- Base of a car-vent phone holder. It carries the fixed one of two jaws that grip a 250 g phone, 65 to 75 mm wide.
- Datum: x from mid-width toward the moving jaw, y from the back toward the phone, z from mid-height.
- The moving jaw's tongue fills x -26.5 to 23, y 5.6 to 10.7, z ±11 when shut. It travels 31 mm in +x and shuts against x = 23. A bar in its 2 mm middle slot, front face at x = -15, must be stopped at full travel against 60 N.
- That jaw is hollow and open toward the phone up to x = 28.6, within z ±11.3.
- Two springs, 5.4 mm across, at y 8, z ±6.8, push on this part at x = 23 with up to 10.5 N each. Spigots 3.8 (y) x 1.4 mm pass through them.
- A rear cover, x -32 to 22.8, z ±12.5, lands at y = 10, with weld ridges at z ±11.95.
- A pad's keel, 19 mm wide, backs on x = -31.1 from y = 13.7.
- -20 to 80 °C; 200,000 a year.

The tongue, the springs and the cover all come in from the back, so the body is a trough open to the back and to the moving jaw. It is moulded in PC-ABS, which stands the heat, in a mould of two halves drawn front to back. The fixed jaw's inner face has 0.5° of draft and the pad's slot runs out at the tip, so neither needs a side core. The pad's shallow seat runs out there too, and its sides have draft, so that it widens from 23.6 mm at the root to 23.8 mm at the tip. A seat that followed the pad's outline would end below the tip and leave a lip on both sides of the slot, from z = ±9.8 to ±11.8, that stands 0.18 mm in the way of the front mould half, which would scrape or tear it.

The front wall is 1.6 mm thick and leaves the tongue 0.2 mm of play. It runs on to x = 28.2 as an apron that hides the moving jaw's hollow when shut.

A rib 1.6 mm thick starts at x = 16, where the bar arrives after 31 mm. It is 6.8 mm long, so 60 N at half its height bends it with 60 x 2.7 / 12.3 = 13 MPa.

The spring seats are 2 mm thick and forked 2.2 mm wide, to let the spigots through. Ledges at y = 10 carry shallow grooves for the cover's weld ridges.

The model, in CadQuery:

```python
"""Body."""

from math import radians, sqrt, tan
import cadquery as cq

FINE_DRAFT = 0.5
WALL, PLAY, ROUND = 1.6, 0.2, 0.4
WIDTH, HEIGHT, DEPTH = 70, 31.6, 29.5
BACK_R, CORNER_R = 120, 13.5  # the back, seen from above
CROWN, BEVEL_Z = 1.5, 13.8  # the back falls away by CROWN up to the bevel
BEVEL_BACK, BEVEL_JAW = 3, 1.3  # width of the bevel on the back and on the jaws
EDGE_X, EDGE_Y, EDGE_BOW_R, EDGE_R = 30.1, 8.2, 220, 7  # inner edge of the top and bottom faces
JAW_LEAN = 3  # the outer faces of the jaws lean toward each other
JAW_X, ROOT_R = 29.2, 4  # their inner faces have draft instead, so that they need no side core
FRONT_Y, FRONT_Z = 12.5, 12  # flat face that the phone lies on
TIP_X, TIP_R, TIP_BOW, TIP_BEVEL = 31.7, 4.2, 0.8, 4.5  # the tips are bevelled outward of TIP_X
SEAM_X, SEAM_Y = 23, 7.2  # between body and sliding jaw
COVER_X, COVER_Z = -32.2, 12.6
PAD_Y, PAD_LENGTH, PAD_HEIGHT, PAD_R = 17.5, 11.5, 23.2, 2.5
PAD_SEAT = 0.2
KEEL_LENGTH, KEEL_HEIGHT, RECESS = 3.8, 19, 1.9  # a keel lies in a slot of the jaw, and runs on past the root
FLOOR_Y = FRONT_Y - WALL
TONGUE_X = -26.5
TONGUE_Y = 5.6
TONGUE_Z = 11
STOP_X = 16
STOP_WIDTH = 1.6
SEAT = 2
FORK = 2.2
SPRING_Z = 6.8
SPRING_D = 5.4
SPRING_Y = FLOOR_Y - PLAY - SPRING_D / 2
SPIGOT_DEPTH = 3.8
APRON_X = 28.2  # the body's front wall runs on over the pockets of the sliding jaw
LEDGE_Y, WELD_X, WELD_Z = 10, (TONGUE_X, SEAM_X - 1), 11.95
GROOVE = 0.25
GROOVE_WIDTH = 1


def lean(length, angle):
    return length * tan(radians(angle))


def block(x0, x1, y0, y1, height, z=0):
    """A block that stands on the plane y0 and narrows toward y1."""
    base = cq.Plane(origin=((x0 + x1) / 2, y0, z), xDir=(1, 0, 0), normal=(0, 1 if y1 > y0 else -1, 0))
    return cq.Workplane(base).rect(x1 - x0, height).extrude(abs(y1 - y0), taper=FINE_DRAFT)


def loft(*sections, ruled=False):
    return cq.Workplane(obj=cq.Solid.makeLoft(list(sections), ruled))


def plan(z, x, y, bow_r, corner_r, angle=-FINE_DRAFT):
    """A U at height z: a bow through y, round corners, and sides that lean in by angle and pass x at half depth."""
    rear, tip = x + lean(DEPTH / 2 - y, angle), x - lean(DEPTH, angle)
    end = y + bow_r - sqrt(bow_r**2 - rear**2) if bow_r else y
    u = (
        cq.Workplane("XY", origin=(0, 0, z))
        .moveTo(rear, end)
        .lineTo(tip, 1.5 * DEPTH)
        .lineTo(-tip, 1.5 * DEPTH)
        .lineTo(-rear, end)
    )
    if bow_r:
        u = u.threePointArc((0, y), (rear, end))
    outline = u.close().val()
    return outline.fillet2D(corner_r, sorted(outline.Vertices(), key=lambda v: v.Y)[:2])


def back(z, inset, jaw_inset=None):
    """The outline of the back at height z, set in from the crown."""
    return plan(z, WIDTH / 2 - (jaw_inset or inset), inset, BACK_R - inset, CORNER_R - inset, JAW_LEAN)


def bowed(root, tip, root_half, tip_half, tip_r):
    """The outline of a jaw or pad, with a bowed tip and round corners."""
    outline = (
        cq.Workplane("XY")
        .moveTo(tip - TIP_BOW, tip_half)
        .lineTo(root, root_half)
        .lineTo(root, -root_half)
        .lineTo(tip - TIP_BOW, -tip_half)
        .threePointArc((tip, 0), (tip - TIP_BOW, tip_half))
        .close()
        .val()
    )
    return outline.fillet2D(tip_r, sorted(outline.Vertices(), key=lambda v: v.X)[-2:])


def side_view(x, depth):
    root, tip = (HEIGHT / 2 + lean(SEAM_Y - y, FINE_DRAFT) for y in (-1, depth - TIP_BOW))
    place = cq.Plane(origin=(x, 0, 0), xDir=(0, 1, 0), normal=(1, 0, 0))
    return bowed(-1, depth, root, tip, TIP_R).moved(cq.Location(place))


def cradle():
    """The closed cradle as one solid."""
    top, beyond = HEIGHT / 2 + 0.1, WIDTH / 2 + 0.5
    edge, front = (EDGE_X, EDGE_Y, EDGE_BOW_R, EDGE_R), (JAW_X, FRONT_Y, 0, ROOT_R)
    solid = loft(back(-BEVEL_Z, CROWN), back(0, 0), back(BEVEL_Z, CROWN))
    for side in (1, -1):  # bevels
        solid = solid.union(
            loft(back(side * BEVEL_Z, CROWN), back(side * top, CROWN + BEVEL_BACK, CROWN + BEVEL_JAW))
        )
    solid = solid.intersect(
        loft(
            side_view(-beyond, DEPTH - TIP_BEVEL),
            side_view(-TIP_X, DEPTH),
            side_view(TIP_X, DEPTH),
            side_view(beyond, DEPTH - TIP_BEVEL),
            ruled=True,
        )
    )
    room = (  # the room for the phone
        loft(plan(-top, *edge), plan(-FRONT_Z, *front), plan(FRONT_Z, *front), plan(top, *edge), ruled=True)
        .clean()
        .edges(cq.selectors.BoxSelector((-1, FRONT_Y - 1, -HEIGHT), (1, FRONT_Y + 1, HEIGHT)))
        .fillet(2)
    )
    # the rim of the room runs along the top and bottom faces and over the tips
    return (
        solid.cut(room)
        .edges(cq.selectors.BoxSelector((-31, EDGE_Y - 1, -HEIGHT), (31, DEPTH + 1, HEIGHT), boundingbox=True))
        .filter(lambda e: abs(e.Center().z) > 15 or e.Center().y > 25)
        .fillet(ROUND)
    )


def beside_seam():
    """All that lies on the body's side of the seam, with draft both ways from the parting."""
    x, rear, front = SEAM_X - lean(DEPTH, FINE_DRAFT), SEAM_Y - DEPTH, SEAM_Y + DEPTH
    return (
        cq.Workplane("XY")
        .polyline([(x, rear), (SEAM_X, SEAM_Y), (x, front), (-WIDTH, front), (-WIDTH, rear)])
        .close()
        .extrude(HEIGHT, both=True)
    )


def recess(end, radius):
    """A pad's shallow seat and the slot for its keel, both open to the tip; the slot runs round a radius into y = end."""
    floor_x, slope = -JAW_X - RECESS, lean(1, FINE_DRAFT)
    spread = lean(DEPTH, FINE_DRAFT)
    slot = (
        block(
            floor_x - spread,
            floor_x + DEPTH + spread,
            PAD_Y + DEPTH,
            end,
            KEEL_HEIGHT + 2 * PLAY + 2 * spread,
        )
        .faces("<Y")
        .edges("<X")
        .fillet(radius)
    )
    # the floor of the slot at the pad's root; its z points at the other jaw
    pad_place = cq.Plane(origin=(floor_x, PAD_Y, 0), xDir=(-slope, 1, 0), normal=(1, slope, 0))
    seat = cq.Workplane(pad_place).workplane(offset=RECESS - PAD_SEAT)
    run = 2 * PAD_LENGTH  # on past the tip, so that no lip stands in the way of the mould
    outline = bowed(0, run, PAD_HEIGHT / 2, PAD_HEIGHT / 2 + lean(run, FINE_DRAFT), PAD_R).offset2D(PLAY)[0]
    return slot.union(seat.add(outline.moved(cq.Location(seat.plane))).toPending().extrude(1))


def trough(end=SEAM_X + 1):
    """The room in the body, open to the back and to the right, and deeper in the left corner."""
    room = (
        block(COVER_X - 0.1, end, -1, LEDGE_Y + 1.2, 2 * COVER_Z + PLAY)
        .cut(block(0.4 - JAW_X, WIDTH, FRONT_Y + 1, LEDGE_Y, HEIGHT))
        .union(block(-JAW_X, end, LEDGE_Y, FLOOR_Y, 2 * (TONGUE_Z + PLAY)))
    )
    for side in (1, -1):  # weld lines
        room = room.union(block(*WELD_X, LEDGE_Y, LEDGE_Y + GROOVE, GROOVE_WIDTH, side * WELD_Z))
    return room


body = (
    cradle()
    .intersect(beside_seam())
    .cut(trough())
    .cut(recess(PAD_Y - KEEL_LENGTH - 1, 1))
    .union(block(SEAM_X - 1, APRON_X, FLOOR_Y, FRONT_Y, 2 * TONGUE_Z))  # apron
)
for side in (1, -1):  # spring seats, forked for the spigots
    body = body.union(
        block(SEAM_X, SEAM_X + SEAT, FLOOR_Y, TONGUE_Y + 2 * PLAY, SPRING_D, side * SPRING_Z)
    ).cut(
        block(STOP_X, APRON_X, TONGUE_Y, SPRING_Y + SPIGOT_DEPTH / 2 + 2 * PLAY, FORK, side * SPRING_Z)
    )
body = body.union(block(STOP_X, SEAM_X - PLAY, FLOOR_Y, TONGUE_Y, STOP_WIDTH))  # open stop

result = body
```
